- One of two side plates that join a two-blade helicopter rotor's blade blocks and hang them from the teeter pins.
- Datum: teeter pin axis. The blade axes meet 55 mm below it and rise 2 degrees outward.
- Teeter pin: 24.97 mm, with a 49 mm flange on the outside and four M5 screws on a 38 mm circle.
- Each block is 65 mm high and reaches from 51 to 117 mm out.
- Block threads M10, out/up from the blade axis: 70/-22 and 102/22. Dowels of 12 mm, fixed in the block: 70/19 and 100/-19.
- Loads per plate: 24.5 kN of blade pull each way; 5.2 kN of lift at 3.5 g.
- The plates must come off the dowels for service.
- 120 a year.

The blade pull runs straight through the plate, from one pair of dowels to the other. The smallest section passes through a screw hole and a dowel hole: 24,500 / (45.5 x 16) = 34 MPa. In the middle the plate rises above the line of pull, and bending brings its lower edge to about 50 MPa. I keep the stress that low because bending from each turn comes on top, and 7075-T6 has no endless fatigue life.

The plate is 16 mm thick and 234 long. It rises to a rounded peak round the teeter pin, which gives the triangular shape. 20 mm radii soften the inner corners.

Dowel holes are reamed to 12.03 mm, so the plate slips on and off while the dowels carry the pull. The screws have 10.5 mm clearance holes and only clamp. The pin bore is reamed to 25 mm, with four M5 threads round it. There is also a 24 mm hole below. Everything is milled from one side of a plate, then tumbled and anodised.

The part in build123d (millimetres):

```python
"""Hub cheek. The origin is where the blade axes meet, 55 below the teeter pin's axis, on the face towards the blocks; y points up and z outward."""

import math
from collections import namedtuple
from build123d import *

CONING, UNDERSLING = 2, 55
AFT, FORE, RIGHT, LEFT, UP, DOWN = (Vector(v) for v in ((1, 0, 0), (-1, 0, 0), (0, 1, 0), (0, -1, 0), (0, 0, 1), (0, 0, -1)))
SIDES = (1, -1)
PITCH = {3: 0.5, 4: 0.7, 5: 0.8, 6: 1, 8: 1.25, 10: 1.5, 12: 1.75, 16: 1.5, 22: 1.5, 45: 1.5, 50: 1.5}
SUNK_HEAD = 2.24
Bore = namedtuple("Bore", "at along d depth kind", defaults=["drilled"])  # kind: drilled, reamed, tapped (all through), blind (tapped), sunk (countersunk) or seat (flat floor)


def sin(angle):
    return math.sin(math.radians(angle))


def cos(angle):
    return math.cos(math.radians(angle))


def polar(r, angle, z=0):
    return Vector(r * cos(angle), r * sin(angle), z)


def bolt_circle(count, r, z, along, d, depth, kind="drilled", start=0):
    return [Bore(polar(r, start + 360 * k / count, z), along, d, depth, kind) for k in range(count)]


def outline(corners, holes=()):
    """A face within corners (x, y) or (x, y, radius), less round holes (x, y, d)."""
    area = sum(a[0] * b[1] - a[1] * b[0] for a, b in zip(corners, [*corners[1:], corners[0]]))
    with BuildSketch() as sketch:
        Polygon(*[c[:2] for c in corners][::1 if area > 0 else -1], align=None)
        for x, y, *radius in corners:
            if radius:
                fillet(sketch.vertices().sort_by_distance((x, y, 0))[0], radius[0])
        for x, y, d in holes:
            with Locations((x, y)):
                Circle(d / 2, mode=Mode.SUBTRACT)
    return sketch.sketch.face()


def slab(face, z0, z1, plane=Plane.XY, mode=Mode.ADD):
    extrude(plane.offset(z0) * face, z1 - z0, dir=plane.z_dir, mode=mode)


def drill(holes):
    """Threads are plain; a blind one has its tap drill four pitches deeper."""
    tools = []
    for at, along, d, depth, kind in holes:
        corners = [(0, -0.5), (d / 2, -0.5), (d / 2, depth), (0, depth)]
        if kind == "blind":
            core, floor = (d - PITCH[d]) / 2, depth + 4 * PITCH[d]
            corners[3:] = [(core, depth), (core, floor), (0, floor + 0.6 * core)]
        if kind == "sunk":
            rim = SUNK_HEAD * d / 2
            corners[1:2] = [(rim, -0.5), (rim, 0), (d / 2, rim - d / 2)]
        section = Face(Wire.make_polygon([(r, 0, z) for r, z in corners]))
        tools.append(Plane(at, z_dir=along) * Solid.revolve(section, 360, Axis.Z))
    if tools:
        add(tools, mode=Mode.SUBTRACT)


DOWEL_D = 12
CHEEK_IN = 47
CHEEK_OUT = 63
TRUNNION_SCREW_R = 19
BLOCK_SCREWS, BLOCK_DOWELS = ((70, -22), (102, 22)), ((70, 19), (100, -19))  # the dowels carry the blade's pull, and the screws only clamp
CHEEK_THICK = CHEEK_OUT - CHEEK_IN
CHEEK_SCREWS, CHEEK_DOWELS = ([Bore((s * (x * cos(CONING) - z * sin(CONING)), x * sin(CONING) + z * cos(CONING), CHEEK_THICK), DOWN, d, CHEEK_THICK, kind) for s in SIDES for x, z in places]
                              for places, d, kind in ((BLOCK_SCREWS, 10.5, "drilled"), (BLOCK_DOWELS, DOWEL_D + 0.03, "reamed")))
CHEEK_HOLES = [*CHEEK_SCREWS, *CHEEK_DOWELS, Bore((0, UNDERSLING, CHEEK_THICK), DOWN, 25, CHEEK_THICK, "reamed"), Bore((0, -2, CHEEK_THICK), DOWN, 24, CHEEK_THICK),
               *(h._replace(at=h.at + RIGHT * UNDERSLING) for h in bolt_circle(4, TRUNNION_SCREW_R, CHEEK_THICK, DOWN, 5, CHEEK_THICK, "tapped", 45))]

with BuildPart() as cheek:
    slab(outline([(-117, -31, 6), (117, -31, 6), (117, 37, 6), (59, 37, 20), (0, UNDERSLING + 41, 28), (-59, 37, 20), (-117, 37, 6)]), 0, CHEEK_THICK)
    drill(CHEEK_HOLES)

result = cheek.part
```
